We need a seal between a motor's flat rear face and the cover over its position sensor. Take the shaft axis as datum, y up.

The cover's rim is a ring, 77 mm outside and 70.6 inside. It runs up into a neck 41.5 wide whose top is at y = 61.15; the neck's walls are 2.7 thick at the sides and 3.5 at the top. A locating rim of 70.2 mm diameter on the motor's face passes inside the ring.

Four lugs, 11 mm wide, carry M4 screws at 43.5 mm radius, at 45 degrees and every 90. Round each screw a metal stop of 7 mm diameter holds the two faces exactly 1.5 mm apart. The screws' threads are blind.

It must keep out coolant and oil mist to IP65, at up to 95 °C. 20,000 a year.

With the gap fixed at 1.5 mm by metal, only the free thickness sets the squeeze. A 2 mm sheet is pressed by a quarter, enough to follow two machined faces. NBR stands the oil and the heat, and a flat shape drops out of a steel-rule die in one stroke.

The outline follows the cover's rim. It is flush at the neck's top and round the lugs, and stands 0.5 mm outside elsewhere, so that a gasket shifted slightly sideways still covers the land. The inside matches the cover's mouth and clears the locating rim.

The lugs are part of the gasket, so the four stops pass through it and keep it from turning. Their holes are 7.4 mm, 0.4 mm over the stops. They lie wholly outside the sealing ring, so the ring runs unbroken past the screws.

The model, in FreeCAD:

```python
"""Cover gasket."""

import math
import FreeCAD as App
import Part
from FreeCAD import Vector

GASKET_T = 2
STOP_PLAY = 0.4
COVER_SCREW_R = 43.5
COVER_SCREW_ANGLES = (45, 135, 225, 315)
SIGNAL_TOP = 84
PLATE_T = 2.7
BARREL_H = 19
PAD_GAP = 1.15
STAND = PAD_GAP + PLATE_T + BARREL_H  # from the neck's top to the top of the connector that stands on it
PAD_W, PAD_Y = 41.5, SIGNAL_TOP - STAND
COVER_D = 77
COVER_WALL = 3.2
PAD_ROOF = 3.5
PAD_R = 2.5
LUG_D = 11
COVER_STOP_D = 7


def polar(r, angle):
    return Vector(r * math.cos(math.radians(angle)), r * math.sin(math.radians(angle)), 0)


def around(r, angles):
    return [polar(r, a) for a in angles]


def line(a, b):
    return Part.LineSegment(a, b).toShape()


def arc(a, b, c):
    return Part.Arc(a, b, c).toShape()


def keyhole(d, width, top):
    """The cover's section: a round cup with the neck on top."""
    r, x, f = d / 2, width / 2, 3
    # centre of the fillet between the cup and the neck
    cx = x + f
    cy = math.sqrt((r + f) ** 2 - cx ** 2)
    half = math.atan2(cy, cx) / 2
    k = r / (r + f)
    bend = PAD_R * (1 - math.sqrt(0.5))

    right = [
        Vector(cx * k, cy * k, 0),
        Vector(cx - f * math.cos(half), cy - f * math.sin(half), 0),
        Vector(x, cy, 0),
        Vector(x, top - PAD_R, 0),
        Vector(x - bend, top - bend, 0),
        Vector(x - PAD_R, top, 0),
    ]
    left = [Vector(-p.x, p.y, 0) for p in right]
    return Part.Face(Part.Wire([
        arc(left[0], Vector(0, -r, 0), right[0]),
        arc(right[0], right[1], right[2]),
        line(right[2], right[3]),
        arc(right[3], right[4], right[5]),
        line(right[5], left[5]),
        arc(left[5], left[4], left[3]),
        line(left[3], left[2]),
        arc(left[2], left[1], left[0]),
    ]))


def cover_lugs():
    r = LUG_D / 2
    start, end = COVER_SCREW_R - LUG_D, COVER_SCREW_R
    a, b = Vector(start, -r, 0), Vector(end, -r, 0)
    c, d = Vector(end, r, 0), Vector(start, r, 0)
    lug = Part.Face(Part.Wire([
        line(a, b),
        arc(b, Vector(end + r, 0, 0), c),
        line(c, d),
        line(d, a),
    ]))
    return [lug.rotated(Vector(0, 0, 0), Vector(0, 0, 1), angle) for angle in COVER_SCREW_ANGLES]


up = Vector(0, 0, GASKET_T)

gasket = keyhole(COVER_D + 1, PAD_W + 1, PAD_Y).extrude(up)
gasket = gasket.multiFuse([lug.extrude(up) for lug in cover_lugs()]).removeSplitter()
gasket = gasket.cut(keyhole(COVER_D - 2 * COVER_WALL, PAD_W - 2 * COVER_WALL + 1, PAD_Y - PAD_ROOF).extrude(up))
for p in around(COVER_SCREW_R, COVER_SCREW_ANGLES):
    gasket = gasket.cut(Part.makeCylinder((COVER_STOP_D + STOP_PLAY) / 2, GASKET_T, p))

result = gasket.removeSplitter()
Part.show(result)
```
